- Covers and holds a disc magnet that pulls steel-fronted sample drawers open.
- Magnet: 10 mm across, 2 mm thick.
- It sits in a 10.4 mm hole in a steel bracket 0.91 mm thick. The bracket's flat round the hole is 14 mm wide and about 17 mm high, with the hole near its middle.
- The drawer meets the part's outer face; the magnet must not stand out behind the bracket.
- Pull: about 7 N, straight away from the bracket, many times a day, with a knock at each contact.
- The magnet's field has to get through with as little gap as possible.
- Bare magnets chip, so none of it may touch the drawer. 600 a year.

A thin, non-magnetic skin answers most of this. Stainless 304 lets the field through, and at 0.46 mm it keeps the drawer close to the magnet while taking the knocks.

The magnet is 2 mm thick and the bracket gives it only 0.91 mm. The cap is therefore embossed 1.1 mm deep, and together they house the magnet flush with the bracket's back. The embossed top is 11 mm across with sloping sides, which suits a simple punch and leaves room for the 10 mm disc.

The plate is 17 mm square with rounded corners. Its rim is bonded to the bracket over about 90 mm², so 7 N pulls on the adhesive with less than 0.08 MPa. Bonding also spares the thin sheet any screw holes.

It is parted from sheet by two strokes of a C-shaped punch, then embossed.

The part in CadQuery (millimetres):

```python
"""Magnet cap. Stainless, so that the field passes through it. Own origin: the middle of its bonded face."""

import cadquery as cq

SHIELD_W = 17
SHIELD_T = 0.46
SHIELD_R = 1.2
EMBOSS_D = 11
EMBOSS_H = 1.1

emboss = cq.Workplane(obj=cq.Solid.makeCone(EMBOSS_D / 2 + EMBOSS_H, EMBOSS_D / 2, EMBOSS_H))

cap = (
    cq.Workplane("XY")
    .box(SHIELD_W, SHIELD_W, SHIELD_T, centered=(True, True, False))
    .edges("|Z")
    .fillet(SHIELD_R)
    .union(emboss.translate((0, 0, SHIELD_T)))
    .cut(emboss)
)

result = cap
```
